- Front panel of a portable generator: carries its controls and closes the gap between two uprights.
- Datum: the middle of the gap, 205 mm above the ground; x to the right, h up.
- Gap: 535 mm between the tubes. A rail lies above h = 148.
- Four M6 threads behind it at x = ±256, h = 41 and 120.
- Cut-outs: engine switch 19 × 26 mm, voltmeter 52 × 44, breaker 38 × 39, two sockets 43 round with 48 mm square flanges behind, and an M6 earth bolt.
- Behind, a box covers all mains terminals. Its inside is 224 × 54 mm, centred at x = 76, h = 69. With its ears it needs a flat face 266 mm long.
- Six M4 × 10 studs, welded to the panel's back, take the nuts of box and sockets: two for the box at x = -49 and 201, h = 69, and two for each socket, one 19 mm left of and 19 mm below its centre, the other 19 mm right of and 19 mm above it.
- Switch, meter, breaker and sockets stand up to 7.8 mm proud of the sheet, rockers in either position, and must not be knocked in a van.
- Plugs are pushed in with 100 N. Outdoors. 50,000 a year.

Knocks decide the shape. The devices sit in two fields sunk 9 mm, so even the highest rocker stays 1.2 mm below the face. One field takes the engine switch, the other all the mains devices and the earth terminal. Its floor is flat for the box.

The panel is 0.8 mm DC01, 532 × 147 mm, which leaves 1.5 mm to each tube and 1 mm to the rail. Lips 14 mm deep along top and bottom, with the fields, stiffen the thin sheet against the push of a plug. The fields' walls slope at 45°, so fields and lips are pressed in one stroke. The cut-outs are pierced after it and stay true.

Voltmeter, breaker and sockets stand in one row at h = 69, inside the box. The sockets are 49 mm apart, which leaves 1 mm between their flanges. The screw holes are 7 mm, for 0.5 mm of play round M6. Powder coat protects the sheet.

CAD program (FreeCAD, mm):

```python
"""Panel, without its weld studs."""

import FreeCAD as App
import Part
from FreeCAD import Vector
from math import radians, sin, tan

PANEL_T = 0.8
PANEL_SIZE = (532, 147)
PANEL_LIP = 14
FIELD_DEEP, FIELD_SLOPE = 9, 45
FIELDS = [[(-244.5, 22, 12), (-168, 85, 36), (-168, 137, 27), (-244.5, 122, 28)], [(-222, 17, 13), (235, 17, 14), (222, 133, 105), (-20, 133, 520)]]  # x, height, radius
PANEL_SCREWS = [(x, h) for x in (-256, 256) for h in (41, 120)]
ROW_H, SWITCH_AT, EARTH_AT = 69, (-211, 97), (201, 43)
METER_AT, BREAKER_AT, SOCKETS_AT = (-3, ROW_H), (59, ROW_H), [(113, ROW_H), (162, ROW_H)]
SWITCH_CUT, METER_CUT, BREAKER_CUT, SOCKET_CUT = (19, 26), (52, 44), (38, 39), 43


def rounded(corners, z, grow):
    """An outline through (x, y, radius) corners, then grown outwards."""
    arcs = []
    for i, (x, y, radius) in enumerate(corners):
        at = Vector(x, y, z)
        before, after = corners[i - 1], corners[(i + 1) % len(corners)]
        u = (Vector(before[0], before[1], z) - at).normalize()
        v = (Vector(after[0], after[1], z) - at).normalize()
        half = u.getAngle(v) / 2
        centre = at + (u + v).normalize() * (radius / sin(half))
        reach = radius / tan(half)
        arcs.append([
            centre + (p - centre).normalize() * (radius + grow)
            for p in (at + u * reach, at, at + v * reach)
        ])
    edges = []
    for i, arc in enumerate(arcs):
        edges.append(Part.Arc(*arc).toShape())
        edges.append(Part.LineSegment(arc[2], arcs[(i + 1) % len(arcs)][0]).toShape())
    return Part.Wire(edges)


def panel_form(inset):
    length, width = PANEL_SIZE[0] + 40, PANEL_SIZE[1] - 2 * inset
    form = Part.makeBox(length, width, 40, Vector(-length / 2, inset, -inset - 40))
    top_edges = [e for e in form.Edges if e.BoundBox.XLength > 1 and e.CenterOfMass.z > -inset - 1]
    form = form.makeFillet(3.2 - inset, top_edges)
    grow = inset * tan(radians(45 - FIELD_SLOPE / 2))
    run = FIELD_DEEP * tan(radians(FIELD_SLOPE))
    for corners in FIELDS:
        rim = rounded(corners, -inset, grow)
        floor = rounded(corners, -inset - FIELD_DEEP, grow - run)
        field = Part.makeLoft([rim, floor], True, True)
        bottom = min(field.Faces, key=lambda f: f.CenterOfMass.z)
        form = form.cut(field.makeFillet(1.6 + inset, bottom.Edges))
    face = max(form.Faces, key=lambda f: f.CenterOfMass.z)
    rims = [e for w in face.Wires if not w.isSame(face.OuterWire) for e in w.Edges]
    return form.makeFillet(2.4 - inset, rims)


def panel_cutouts():
    cutouts = []
    for (x, y), (w, h) in [(SWITCH_AT, SWITCH_CUT), (METER_AT, METER_CUT), (BREAKER_AT, BREAKER_CUT)]:
        box = Part.makeBox(w, h, PANEL_LIP, Vector(x - w / 2, y - h / 2, -PANEL_LIP))
        cutouts.append(box.makeFillet(1, [e for e in box.Edges if e.BoundBox.ZLength > 1]))
    for places, radius in [(SOCKETS_AT, SOCKET_CUT / 2), (PANEL_SCREWS, 3.5), ([EARTH_AT], 3.3)]:
        for x, y in places:
            cutouts.append(Part.makeCylinder(radius, PANEL_LIP, Vector(x, y, -PANEL_LIP)))
    return cutouts


result = (
    panel_form(0)
    .cut(panel_form(PANEL_T))
    .common(Part.makeBox(PANEL_SIZE[0], 400, 2 * PANEL_LIP, Vector(-PANEL_SIZE[0] / 2, -200, -PANEL_LIP)))
    .cut(panel_cutouts())
)
Part.show(result)
```
